Needed: 600 a year, two for each screw jack, one at either end of its input shaft. The cover closes a 52 mm bore in the gear case and holds the outer ring of a tapered roller bearing against 21 kN of outward thrust. From the cover's seating face, the back of that ring lies 8 mm inward, and the bearing's cage needs a space 42 mm across and 3 mm deep behind it. The bore's mouth is chamfered to 56 mm. Four M10 tapped holes lie on a 53 mm square about the shaft. On one side the 25 mm shaft passes out through a 25 x 42 x 7 mm lip seal; on the other, a 42 x 7 mm cap closes the hole. One design must serve both. Fitters take it off for repairs in a dusty workshop, where it may be stuck in its bore.

Since seal and cap share a 42 x 7 mm seat, one cover does for both ends. I mill it from S355 plate in two set-ups and finish the seal seat with a boring head.

The plate is 70 mm square and 7 mm thick, just the depth of the seal. A 51.95 mm spigot reaches 8 mm in and pushes the bearing ring directly. The ring's edge is chamfered, so they touch from 42 to 50 mm across: 21,000 / 578 mm² = 36 MPa. The 42 x 3 mm recess in that end clears the cage. Between recess and seal seat, a 36 mm bore leaves a shoulder that the seal is pressed against, with room round the shaft.

Four 11 mm holes take the M10 screws, at 5.2 kN each. Two 5 mm holes, diagonally opposite and outside the 56 mm chamfer, are for screws that jack the cover off. In a plain hole a screw would have nothing to push from, so I tap both M6 right through the plate, for which 5 mm is the drill size.

The part in build123d (millimetres):

```python
"""Side cover."""

from build123d import *

PLAY = 0.05  # clearance of a spigot in its register
EDGE = 1  # lead-in chamfers
SIDE_D = 52
COVER_W = 70
COVER_T = 7
COVER_CORNER = 6
COVER_PITCH = 53
COVER_HOLE = 11
COVER_JACKING_D, COVER_JACKING_AT = 5, (13, 30)  # drilled 5, then tapped M6 right through
COVER_SPIGOT_H = 8
COVER_BORE = 36
CAGE_D, CAGE_H = 42, 3  # room for a worm bearing's cage
SEAL_D, SEAL_W = 42, 7  # DIN 3760 seat
BELOW = (Align.CENTER, Align.CENTER, Align.MAX)
ABOVE = (Align.CENTER, Align.CENTER, Align.MIN)
COVER_JACKING = [COVER_JACKING_AT, (-COVER_JACKING_AT[0], -COVER_JACKING_AT[1])]

with BuildPart() as cover:
    with BuildSketch():
        RectangleRounded(COVER_W, COVER_W, COVER_CORNER)
    extrude(amount=COVER_T)
    chamfer(cover.edges().group_by(Axis.Z)[-1], EDGE / 2)
    Cylinder((SIDE_D - PLAY) / 2, COVER_SPIGOT_H, align=BELOW)
    chamfer(cover.edges().sort_by(Axis.Z)[0], EDGE / 2)
    with Locations((0, 0, -COVER_SPIGOT_H)):
        Cylinder(CAGE_D / 2, CAGE_H, align=ABOVE, mode=Mode.SUBTRACT)
    with Locations((0, 0, COVER_T)):
        CounterBoreHole(COVER_BORE / 2, SEAL_D / 2, SEAL_W)
        Cone(SEAL_D / 2, (SEAL_D + EDGE) / 2, EDGE / 2, align=BELOW, mode=Mode.SUBTRACT)
        with GridLocations(COVER_PITCH, COVER_PITCH, 2, 2):
            Hole(COVER_HOLE / 2)
        with Locations(*COVER_JACKING):
            Hole(COVER_JACKING_D / 2)

result = cover.part
```
